Inside a camera head a flat cable, 3.5 mm wide and 0.15 thick, comes up through a hollow pivot and must coil round it in about three turns, on edge, while the pivot swings 140 degrees each way. The same part must take up the pivot's end play and hold a stop plate down. The plate's upper face is zero, its hub 16 mm across. The steel pivot has an M10 x 0.75 thread, ends at 5.5 mm, and has a 3 mm slot across its end from 2.0 mm up. A fixed pin, 3 mm thick and 12.5 mm from the axis, rises to 0.5 mm. The coil's outer wall is fixed at 11 mm radius from 2.5 mm up, under a roof at 5.9 mm; it is a half round, whose ends run straight back as an open channel, 22 mm wide, by which the cable leaves. The space is dry. One per crawler, 150 a year.

Nut and drum become one turned brass piece, since both belong on the pivot's end and there is no height for two. Brass runs smoothly on a fine steel thread.

A 16 mm foot bears on the plate. At 0.9 mm the part widens to a 24 mm flange, which passes 0.4 mm above the pin and reaches 1 mm under the coil's round wall, so the cable cannot drop off its edge there. Toward the channel the edge is open for about 133 degrees: a loose turn can overhang it, and only its stiffness on edge holds it up. That is still to be tried from stop to stop, either way up. The drum is 13 mm across and ends level with the pivot. Between flange and roof the cable has 3.9 mm for its 3.5 mm.

End play decides where the nut stops, so the cable's exit cannot be placed in advance. Five slots, 1.5 mm wide, face the pivot's two openings; one of them is never more than 18 degrees off, which still leaves about 0.7 mm open for a 0.15 mm cable. The slots also take a forked driver, its two prongs 144 degrees apart, since no two of five slots lie opposite. Thread locker then holds the nut where the end play is gone.

The cable bends round one of the slots' outer edges onto the drum. A sharp edge would crease it there, so all ten are rounded to 0.5 mm, a little over three times the cable's thickness. About 0.9 mm of each slot's wall stays straight for the driver. Once the nut is locked, the cable is bedded in silicone in its slot, round the edge and for 3 mm along the drum, so that it flexes in the coil and not at the edge.

The part in CadQuery (millimetres):

```python
"""Lead spool. The plate's upper face, zero in the brief, lies at z = 31.1 (SPOOL_Z)."""

import math

import cadquery as cq

DECK_Z = 29.1
STOP_HUB_R = 8
STOP_SHIM = 0.5
STOP_T = 1.5
STOP_Z = DECK_Z + STOP_SHIM
SPOOL_D, SPOOL_FLANGE_Z, SPOOL_DRUM_D, SPOOL_DRUM_Z = 24, 32, 13, 33.1  # the spool is also the trunnion's nut; its flange passes over the stop pin
SPOOL_SLOT = 1.5
SPOOL_SLOTS = 5
SLOT_EDGE_R = 0.5  # the cable bends round an outer edge of its slot, and is bedded there in silicone
TRUNNION_END = 36.6
SPOOL_Z = STOP_Z + STOP_T
LEAD_SPOOL = [(10, SPOOL_Z), (2 * STOP_HUB_R, SPOOL_Z), (2 * STOP_HUB_R, SPOOL_FLANGE_Z), (SPOOL_D, SPOOL_FLANGE_Z),
              (SPOOL_D, SPOOL_DRUM_Z - 0.3), (SPOOL_D - 2 * 0.3, SPOOL_DRUM_Z),
              (SPOOL_DRUM_D, SPOOL_DRUM_Z), (SPOOL_DRUM_D, TRUNNION_END), (10, TRUNNION_END)]
DRUM_BEVEL = [(SPOOL_DRUM_D - 0.6, TRUNNION_END), (SPOOL_DRUM_D + 2, TRUNNION_END), (SPOOL_DRUM_D + 2, TRUNNION_END - 1.3)]  # takes 0.3 off the drum's end


def turned(points):
    """A solid turned about Z from a section of (diameter, z) corners."""
    section = [(d / 2, z) for d, z in points]
    return cq.Workplane("XZ").polyline(section).close().revolve(360, (0, 0, 0), (0, 1, 0))


# for the cable, and for a forked driver
slots = (
    cq.Workplane("XY", origin=(0, 0, SPOOL_DRUM_Z))
    .polarArray(SPOOL_DRUM_D / 2, 0, 360, SPOOL_SLOTS)
    .rect(4, SPOOL_SLOT)
    .extrude(TRUNNION_END - SPOOL_DRUM_Z)
)

result = (
    turned(LEAD_SPOOL)
    .cut(slots)
    .edges("|Z")
    .filter(lambda e: abs(math.hypot(e.Center().x, e.Center().y) - SPOOL_DRUM_D / 2) < 0.01)
    .fillet(SLOT_EDGE_R)
    .cut(turned(DRUM_BEVEL))  # after the rounding, which is larger
)
```
